A robot arm's cast segments each have a service opening at the outer corner, and we need the lid for it: 400 a year. The opening lies in a flat seat and is made of two half circles of 47.5 mm radius with centres 13 mm apart. From 3 mm below the seat, it is 1 mm wider all round; one end of the rim has a notch 4.4 mm wide, which reaches 3 mm outward from the opening's edge. Circuit boards and their studs stand up to 31 mm out of the opening. The lid must carry on the casting's rounded surface without a step, go on one way round only, stay on when the arm is bumped or moves fast, and come off for service without removing a screw. It carries no load and lives indoors.

With 400 a year and a snap fit, a mould in PC-ABS is worth having: the plastic is tough enough for tongues that bend at each service. The lid is a dome with a 2 mm wall that follows the segment's own surface right down to the seat. A square land at the rim, 0.7 mm high, would give a blunter edge, but it would stand upright where the surface leans inward, and so leave a ledge on the casting: 0.8 mm wide at the notched end, where the lean is 49°. Without a land the edge is 41° at its sharpest, which is still no feather.

Four tongues, 10 mm wide, about 1 mm thick below the seat and 1.7 to 2.1 mm above it, hook into the wider part of the opening. Their barbs stand 0.5 mm beyond the opening's edge. The upper side of each barb is a ramp, so it pulls the lid down onto its seat and also lets go when the lid is prised up.

The tongues should not have to locate the lid as well. Two stiff arcs, 2.8 mm deep, do that with 0.15 mm of play at their foot and 0.09 mm at the seat. A rib on one of them enters the notch and fixes the way round. At the opposite end, a recess 1.5 mm high takes a blade. Ribs and tongues taper for release, and slides free the barbs.

CAD program (CadQuery, mm):

```python
"""Cap. The silver dome on a link's outer corner; the ramps of its four tongues draw it onto its seat, and let go when it is prised off."""

import math
import cadquery as cq

LINK = 200
LEAD_IN = 0.3
SKIN_R = 59
LINK_ROWS = (
    (-59, 6, 59, 6, 59), (-59, 16, 59, 16, 59), (-62, 41, 57, 38, 57), (-59, 71, 66, 69, 55), (-25, 94, 80, 109, 50),
    (4, 114, 99, 161, 50), (11, 131, 115, 224, 56), (14, 139, 79, 261, 59), (11, 141, 31, 259, 59), (6, 141, 6, 259, 59),
)
LOFT_STEPS, LOFT_POINTS = 28, 24
CAP_TILT, CAP_OUT, CAP_DOWN, CAP_WALL = 23, 63.5, 25, 2
CAP_PLANE = cq.Location((0, 0, LINK), (1, 0, 0), CAP_TILT - 90) * cq.Location((0, CAP_DOWN, CAP_OUT))
HATCH_R = 47.5
HATCH_SPAN = 13
CATCH_LIP = 3
TONGUE_W, TONGUE_T, BARB, BARB_RAMP, COVER_PLAY, TONGUE_ANGLES = 10, 1, 0.5, 0.4, 0.2, (25, 155, 205, 335)
CAP_RIM_W, CAP_RIM_H, CAP_RIM_PLAY = 68, 2.8, 0.15  # two stiff arcs locate the cap in the hatch
CAP_KEY_OUT = 2.5
PRY_W = 10
PRY_H = 1.5


def section(*corners):
    """The half section of a round piece, from corners (r, z) or (r, z, chamfer)."""
    points = []
    for k, (r, z, *chamfer) in enumerate(corners):
        here, beside = cq.Vector(r, z), (corners[k - 1], corners[(k + 1) % len(corners)])
        points += [here + (cq.Vector(*other[:2]) - here).normalized() * chamfer[0] for other in beside] if chamfer else [here]
    return cq.Workplane("XZ").polyline(points).close()


def blend(rows, u):
    """The row at u, 0 to 1, on the smooth curve that the guide rows steer."""
    spans = len(rows) - 3
    knots = [0, 0, 0, *(k / spans for k in range(spans + 1)), 1, 1, 1]
    first = min(max(int(u * spans), 0), spans - 1)
    near = list(rows[first : first + 4])
    for level in (1, 2, 3):
        for k in range(3, level - 1, -1):
            share = (u - knots[first + k]) / (knots[first + k + 4 - level] - knots[first + k])
            near[k] = [a + (b - a) * share for a, b in zip(near[k - 1], near[k])]
    return near[3]


def limb(rows, wall=0):
    """A shell's outer body, or the room that lies a wall inside it: one loft through fanned ovals."""

    def point(u, a):
        y0, z0, y1, z1, half = blend(rows, u)
        share = (1 - math.cos(a)) / 2
        return cq.Vector(half * math.sin(a), y0 + (y1 - y0) * share, z0 + (z1 - z0) * share)

    def inside(u, a, step=1e-5):
        along = {0: cq.Vector(0, 0, 1), 1: cq.Vector(0, -1, 0)}.get(u, point(u + step, a) - point(u - step, a))
        across = point(u, a + step) - point(u, a - step)
        return point(u, a) - across.normalized().cross(along.normalized()).normalized() * wall

    def quarter(u, first, step=1e-3):
        angles = [math.radians(first + 360 * k / LOFT_POINTS) for k in range(LOFT_POINTS // 4 + 1)]
        ways = [(inside(u, a + step) - inside(u, a - step)) * (0.5 / step) for a in (angles[0], angles[-1])]
        return cq.Edge.makeSpline([inside(u, a) for a in angles], tangents=ways, parameters=angles, scale=False)

    return cq.Solid.makeLoft([
        cq.Wire.assembleEdges([quarter(i / LOFT_STEPS, first) for first in (0, 90, 180, 270)])
        for i in range(LOFT_STEPS + 1)
    ])


def above(z):
    """All the space over the height z that the cap can reach."""
    return cq.Workplane("XY", origin=(0, 0, z)).box(400, 400, 200, centered=(True, True, False))


def dome():
    """What a link's outer corner leaves for the cap; its surface runs right down to the seat, so that no step shows."""
    return cq.Workplane(obj=limb(LINK_ROWS).moved(CAP_PLANE.inverse)).intersect(above(0))


r, root, tip = HATCH_R - COVER_PLAY, 16, -CATCH_LIP - 2.7
barb, crest, draft = HATCH_R + BARB, -CATCH_LIP - BARB_RAMP, 0.2
tongue = (
    section(
        (r - TONGUE_T - draft, root), (barb + draft, root), (barb, 0), (r, 0), (r, -CATCH_LIP + COVER_PLAY * BARB_RAMP / BARB), (barb, crest),
        (barb, crest - 0.3), (r - 0.2, tip), (r - TONGUE_T, tip))
    .revolve(20, (0, 0), (0, 1))
    .rotate((0, 0, 0), (0, 0, 1), -10)
    .intersect(
        cq.Workplane("YZ")
        .polyline([(-TONGUE_W / 2, tip), (TONGUE_W / 2, tip), (TONGUE_W / 2 + 2 * draft, root), (-TONGUE_W / 2 - 2 * draft, root)])
        .close()
        .extrude(2 * r)
    )
)
rim_r, rim_t, foot = HATCH_R - CAP_RIM_PLAY, 0.9, -CAP_RIM_H
rim = (
    section((rim_r - rim_t - 2 * draft, root), (rim_r + 2 * draft, root), (rim_r, foot, LEAD_IN), (rim_r - rim_t, foot))
    .revolve(120, (0, 0), (0, 1))
    .rotate((0, 0, 0), (0, 0, 1), -60)
    .intersect(
        cq.Workplane("YZ")
        .polyline([(-CAP_RIM_W / 2, foot), (CAP_RIM_W / 2, foot), (CAP_RIM_W / 2 + 1, root), (-CAP_RIM_W / 2 - 1, root)])
        .close()
        .extrude(2 * r)
    )
)
key_l, key_h = CAP_KEY_OUT + rim_t / 2, root / 2
key_draft = key_h * math.tan(math.radians(1))
keyed = rim.union(
    cq.Workplane(cq.Plane((rim_r - rim_t / 2 + key_l / 2, 0, foot + key_h), (1, 0, 0), (0, 0, -1)))
    .rect(key_l + 2 * key_draft, rim_t + 2 * key_draft)
    .extrude(key_h, taper=1)
)
ribs = [*((a, tongue) for a in TONGUE_ANGLES), (90, keyed), (270, rim)]
tongues = cq.Workplane()
for a, rib in ribs:
    tongues = tongues.union(rib.rotate((0, 0, 0), (0, 0, 1), a).translate((0, HATCH_SPAN / 2 * (1 if a < 180 else -1), 0)))
room = cq.Workplane(obj=limb(LINK_ROWS, CAP_WALL).moved(CAP_PLANE.inverse)).intersect(above(-1)).cut(tongues)
pry_top = PRY_W / 2 - PRY_H / math.tan(math.radians(80))
pry = (
    cq.Workplane("XZ", origin=(0, -(HATCH_SPAN / 2 + HATCH_R + 1), 0))
    .polyline([(-PRY_W / 2, 0), (PRY_W / 2, 0), (pry_top, PRY_H), (-pry_top, PRY_H)])
    .close()
    .extrude(SKIN_R - HATCH_R)
)
cap = dome().cut(room).union(tongues.cut(above(0))).cut(pry)

result = cap
```
